This shaft carries the roller cage of a small tube pump and takes its drive from a gear motor. Measure along the axis from the middle of the pump head, with the motor on the minus side.

- A 686 bearing (6 x 13 x 5) lies from -22.4 to -17.4, and a 684 (4 x 9 x 4) from 14.5 to 18.5.
- Two cage discs, 2 mm thick, have their outer faces at -14 and +14. Their centre holes will be cut to suit your shaft, which must drive both.
- The rollers leave 5.6 mm of diameter free between the discs.
- The motor's 3 mm shaft has one flat, 1 mm from its axis. Its tip reaches -18.1, and the motor plate ends at -22.5.
- The shaft goes in from the motor side, through the cage.

Load: 60 N across the cage, 10 rpm, 0.3 N m at stall. Warm, damp air. We need 400 a year.

The shaft enters from the motor side, so every section past the collar gets smaller toward the free end: 7 mm collar, 5 mm middle, 4 mm journal. The 5 mm middle leaves 0.3 mm to each roller. It bends at under 20 MPa with 60 N on the cage.

One flat, 2.1 mm from the axis, runs along the middle and drives both discs. The collar fills the space from the large bearing to the first disc and locates both.

The motor drives a D-shaped socket with 0.04 mm of play. At stall its flat pushes near one edge, 1.1 mm out, with about 270 N over some 4 mm of length. That calls for steel, and stainless 303 suits the damp and machines well.

The shaft is turned, its flat milled, and the socket drilled and broached. The pilot hole runs 1.5 mm deeper than the socket to take the broach's chips. A cone at the mouth leads the motor shaft in.

The part in build123d (millimetres):

```python
"""Rotor shaft."""

import math
from build123d import *

ON_FLOOR = (Align.CENTER, Align.CENTER, Align.MIN)
HEAD_L = 29
MOTOR_WALL = 8
BODY_FACE = -HEAD_L / 2 - MOTOR_WALL
CAGE_L = 28
BIG_BEARING = (6, 13, 5, 8.2, 8.7)
SMALL_BEARING = (4, 9, 4, 5.6, 6)
JOURNAL_GRIP = 0.005
BIG_SEAT_Y = BODY_FACE + BIG_BEARING[2] + 0.1
SHAFT_START = BODY_FACE + 0.3
LEAD_IN = 0.3
SHAFT_COLLAR = 7
SHAFT_D = 5
SHAFT_FLAT = 2.1
CENTRE_DEPTH = 1.3
MOTOR_SHAFT_D = 3
MOTOR_SHAFT_FLAT = 1
SOCKET_L = 4.5
SOCKET_PLAY = 0.04
SOCKET_PILOT = 2.5
SOCKET_PILOT_L = 6
SOCKET_PILOT_Y, SOCKET_SINK = MOTOR_SHAFT_FLAT - SOCKET_PILOT / 2, MOTOR_SHAFT_D + 2 * LEAD_IN


def turned(profile):
    """A solid of revolution about z from the corners (radius, z) of its half section."""
    with BuildPart() as solid:
        with BuildSketch(Plane.XZ):
            Polygon(*profile, align=None)
        revolve(axis=Axis.Z)
    return solid.part


def d_section(diameter, flat, play=0):
    with BuildSketch() as section:
        Circle(diameter / 2 + play)
        split(bisect_by=Plane.XZ.offset(-flat - play))
    return section.sketch


big, small, end = (BIG_BEARING[0] + JOURNAL_GRIP) / 2, (SMALL_BEARING[0] + JOURNAL_GRIP) / 2, HEAD_L / 2 + SMALL_BEARING[2]
with BuildPart() as shaft:
    add(turned([(0, SHAFT_START), (big - LEAD_IN, SHAFT_START), (big, SHAFT_START + LEAD_IN), (big, BIG_SEAT_Y), (SHAFT_COLLAR / 2, BIG_SEAT_Y), (SHAFT_COLLAR / 2, -CAGE_L / 2),
                (small, -CAGE_L / 2), (small, end - LEAD_IN), (small - LEAD_IN, end), (CENTRE_DEPTH * math.tan(math.radians(30)), end), (0, end - CENTRE_DEPTH)]))
    with BuildSketch(Plane.XY.offset(-CAGE_L / 2)):
        add(d_section(SHAFT_D, SHAFT_FLAT))
    extrude(amount=(CAGE_L + HEAD_L) / 2)
    with BuildSketch(Plane.XY.offset(SHAFT_START)):  # for a 3 mm motor shaft with one flat
        add(d_section(MOTOR_SHAFT_D, MOTOR_SHAFT_FLAT, SOCKET_PLAY))
    extrude(amount=SOCKET_L, mode=Mode.SUBTRACT)
    with Locations((0, 0, SHAFT_START)):  # a lead-in, and chip room for the broach
        Cone(SOCKET_SINK / 2, 0, SOCKET_SINK / 2, align=ON_FLOOR, mode=Mode.SUBTRACT)
        with Locations((0, SOCKET_PILOT_Y)):
            Hole(SOCKET_PILOT / 2, SOCKET_PILOT_L)

result = shaft.part
```
